We need the sloping frame that joins a bench instrument's lower housing to its top panel. Datum: middle of the upper edge, x across, y down the slope, z outward, panel face at z = 0.

- Panel: 194.4 x 252.4 mm, corner radius 12.2, centred at y = 129. Its screw bosses end at z = -10.5, at (±93.5, 133) and (±90, 238), for 2.9 mm screws. A gate remnant, 12 wide and 0.8 proud, sits mid-width on its upper edge.
- Lower housing: hangs from 2.9 mm screws at (±70, 44) and (±70, 238).
- Slide rail: 178 long, 17 wide, 11 high, under the frame at y = 14. Its M4 screws pass at x = ±77.5 into the panel. The block on it must stop at x = ±89.3 against a 5 N push.
- Equipment hangs through: keep clear y = 28.2 at x = 0, |x| ≤ 35 at y = 31, 57 at 53, 78 at 85, 79 at 87, 77 at 110, 70 at 226.

Indoors, wiped with ethanol. 3,000 a year.

The panel wants a rim round it and a floor under its bosses, so the piece is a shallow tray: 200 x 258 mm, 12 deep. At 3,000 a year it is injection-moulded in PC-ABS with 2.5 mm walls and 1.2° draft, but 0.7° on the slide's stops and none in the opening and screw holes, which are only 2.5 mm deep.

The rim leaves 0.3 mm round the panel and ends 1 mm below its face. An 18 mm pocket, 0.8 deep, takes the gate remnant and still leaves 1.7 mm of wall. The floor's top is at z = -10.5, where the bosses land. That leaves room above it for the heads of the lower housing's screws.

One large opening with 8 mm corners clears the hanging equipment; the floor round it carries every screw. At mid-width its upper edge, at y = 27, leaves 1.2 mm. An edge at y = 28 would leave only 0.2 mm, and the panel's screws have 0.25 mm of play in their holes, so the two could touch.

The slide's stops are moulded on as two blocks, 11 mm deep like the rail, with faces at ±89.3. Solid, they would be 5.5 mm thick and sink, so they are cored from above to walls of 1.7 to 2 mm. Both blocks start inside the floor, at z = -12. Started at its underside, 1 mm lower, one outer corner of each would overhang the frame's 2 mm bottom edge radius by 1.1 mm and leave a slit up to 0.3 mm high, which could not draw from the mould. Inside floor corners have a 1.25 mm radius.

CAD program (build123d, mm):

```python
"""Deck."""

from functools import cache
from math import radians, tan
from build123d import *

CUT = Mode.SUBTRACT
WALL = 2.5
DRAFT = 1.2
COVE = WALL / 2  # the radius in the mouldings' inside corners
CLEAR_M3 = 3.4
CLEAR_M4 = 4.5
DECK_W, DECK_L, DECK_T, DECK_R, RIM_TOP = 200, 258, 13, 15, -1
VESTIGE_W, VESTIGE_ROOM, VESTIGE_FLOOR = 18, 0.8, -4  # a pocket in the rim for what is left of the panel's gate
SHELL_SCREWS = [(x, y) for x in (-70, 70) for y in (44, 238)]
FASCIA_SCREWS = [(-93.5, 133), (93.5, 133), (-90, 238), (90, 238)]
RAIL_W = 17
RAIL_H = 11
STOP_W = 5.5
DECK_RAIL_Y, DECK_RAIL_HALF, DECK_RAIL_SCREW = 14, 89, 77.5


def pad(w, h, z0, z1, at=(0, 0), r=0, draft=0, on=Location(), mode=Mode.ADD):
    """A rectangle with round corners, extruded from z0 to z1 and narrowing by the draft."""
    faces = []
    for z, less in ((z0, 0), (z1, abs(z1 - z0) * tan(radians(draft)))):
        with BuildSketch(Plane(on * Pos(*at, z))) as outline:
            RectangleRounded(w - 2 * less, h - 2 * less, r - less) if r else Rectangle(w - 2 * less, h - 2 * less)
        faces.append(outline.sketch.face())
    return loft(faces, ruled=True, mode=mode) if draft else extrude(faces[0], z1 - z0, mode=mode)


def pins(spots, d, z0, z1, draft=0, on=Location(), mode=Mode.ADD):
    """A round boss or hole at each spot, d across at z0."""
    length, base = abs(z1 - z0), (Align.CENTER, Align.CENTER, Align.MIN)
    with Locations(*[on * Pos(*spot, z0) * Rot(0 if z1 > z0 else 180, 0, 0) for spot in spots]):
        if draft:
            return Cone(d / 2, d / 2 - length * tan(radians(draft)), length, align=base, mode=mode)
        return Cylinder(d / 2, length, align=base, mode=mode)


def holes(spots, d, z0, z1, draft=0, on=Location()):
    return pins(spots, d, z0, z1, draft, on, CUT)


def prism(plane, points, start, end, r=0, mode=Mode.ADD):
    """A polygon on the plane, extruded along its normal."""
    with BuildSketch(plane.offset(start)) as outline:
        Polygon(*points, align=None)
        if r:
            fillet(outline.vertices(), r)
    return extrude(outline.sketch.face(), end - start, dir=plane.z_dir, mode=mode)


def bottom(piece):
    return piece.faces().sort_by(Axis.Z)[0]


def edges_at(piece, z):
    """The edges that lie level at this height."""
    return piece.edges().filter_by(Plane.XY).filter_by_position(Axis.Z, z - 0.01, z + 0.01)


@cache
def make_deck():
    middle, inner = (0, DECK_L / 2), WALL - DECK_T
    with BuildPart() as piece:
        pad(DECK_W, DECK_L, RIM_TOP, -DECK_T, middle, DECK_R, DRAFT)
        fillet(bottom(piece).edges(), 2)
        pad(DECK_W - 2 * WALL, DECK_L - 2 * WALL, RIM_TOP, inner, middle, DECK_R - WALL, DRAFT, mode=CUT)
        fillet(edges_at(piece, inner), COVE)
        pad(VESTIGE_W, 2 * VESTIGE_ROOM, RIM_TOP, VESTIGE_FLOOR, (0, WALL), 0.5, DRAFT, mode=CUT)
        for side in (-1, 1):  # the stops at the rail's ends
            end = (side * (DECK_RAIL_HALF + 0.3 + STOP_W / 2), DECK_RAIL_Y)
            pad(STOP_W, RAIL_W + 0.6, 1 - DECK_T, -DECK_T - RAIL_H, end, draft=0.7)  # from inside the floor, to leave no slit at its edge radius
            pad(2.2, RAIL_W - 3.4, inner + COVE, -DECK_T - RAIL_H + 2, end, draft=0.7, mode=CUT)
        opening = [(38, 27), (60, 50), (80.5, 82), (80, 110), (75, 231)]
        prism(Plane.XY, opening + [(-x, y) for x, y in opening[::-1]], -DECK_T, inner, 8, CUT)
        holes(SHELL_SCREWS + FASCIA_SCREWS, CLEAR_M3, inner, -DECK_T)
        holes([(side * DECK_RAIL_SCREW, DECK_RAIL_Y) for side in (-1, 1)], CLEAR_M4, inner, -DECK_T)
    return piece.part


result = make_deck()
```
